Please design the sheet for a servo motor's rotor core. Fifty-five sheets and one pierced end sheet form a 28 mm stack that is handled as one piece.

All sizes are from the shaft's axis. The core is pressed on a 12.02 mm seat. Eight flat-based magnets, 6.8 mm wide and 2.55 mm thick at the crown, are glued round it at 45° pitch, with 0.05 mm for glue beneath and at each side. Their crowns must lie on 24.6 mm diameter, where a glass band is wound over them. The core is also the return path for their flux.

Peak torque is 1.33 N m and top speed 8000 rpm. The magnets must not slide round while the glue cures. Annual quantity: 660,000 sheets.

The magnets fix the outline: 12.3 − 2.55 − 0.05 puts eight flats 9.7 mm from the axis. Small ribs, 0.6 mm high, stand at the corners and form pockets 6.9 mm wide, so each magnet is located sideways while its glue sets.

The glue has little to carry. Peak torque puts 1.33 / 0.0097 = 137 N on eight faces of about 190 mm², or 0.1 MPa.

Between flat and bore lie 3.7 mm of iron. They carry half of a 6.8 mm magnet's flux, so the core runs at about the magnet's own flux density.

The sheet is blanked from M400-50A strip, 0.5 mm thick. Four half-sheared pegs of 1 mm at radius 7.9 lock it to the next in the die. The 12 mm bore is 0.02 mm tight on the shaft.

CAD program (CadQuery, mm):

```python
"""Rotor lamination."""

import math
import cadquery as cq

SHEET = 0.5
LOCK_D = 1
LOCK_H = SHEET / 2
LOCK_TIGHT = 0.02
POLES, CORE_FLAT, CORE_BORE, RIB_H, RIB_CORNER, ROTOR_LOCK_R = 8, 9.7, 12, 0.6, 0.25, 7.9
MAGNET_W = 6.8
GLUE_GAP = 0.05


def polar(r, angle):
    return r * math.cos(math.radians(angle)), r * math.sin(math.radians(angle))


def circle_of(r, angles):
    return [polar(r, a) for a in angles]


ROTOR_LOCKS = circle_of(ROTOR_LOCK_R, range(0, 360, 90))

sheet = (
    cq.Workplane("XY")
    .polygon(POLES, 2 * (CORE_FLAT + RIB_H) / math.cos(math.pi / POLES))
    .extrude(SHEET)
    .rotate((0, 0, 0), (0, 0, 1), 180 / POLES)
)

# a pocket for each magnet
pockets = (
    cq.Workplane("XY")
    .polarArray(CORE_FLAT + RIB_H, 0, 360, POLES)
    .rect(2 * RIB_H, MAGNET_W + 2 * GLUE_GAP)
    .extrude(SHEET)
)
sheet = sheet.cut(pockets).edges("|Z").fillet(RIB_CORNER)
sheet = sheet.cut(cq.Workplane("XY").circle(CORE_BORE / 2).extrude(SHEET))

locks = ROTOR_LOCKS
sheet = sheet.cut(cq.Workplane("XY").pushPoints(locks).circle(LOCK_D / 2).extrude(LOCK_H))
sheet = sheet.union(
    cq.Workplane("XY")
    .workplane(offset=SHEET)
    .pushPoints(locks)
    .circle((LOCK_D + LOCK_TIGHT) / 2)
    .extrude(LOCK_H)
)

result = sheet
```
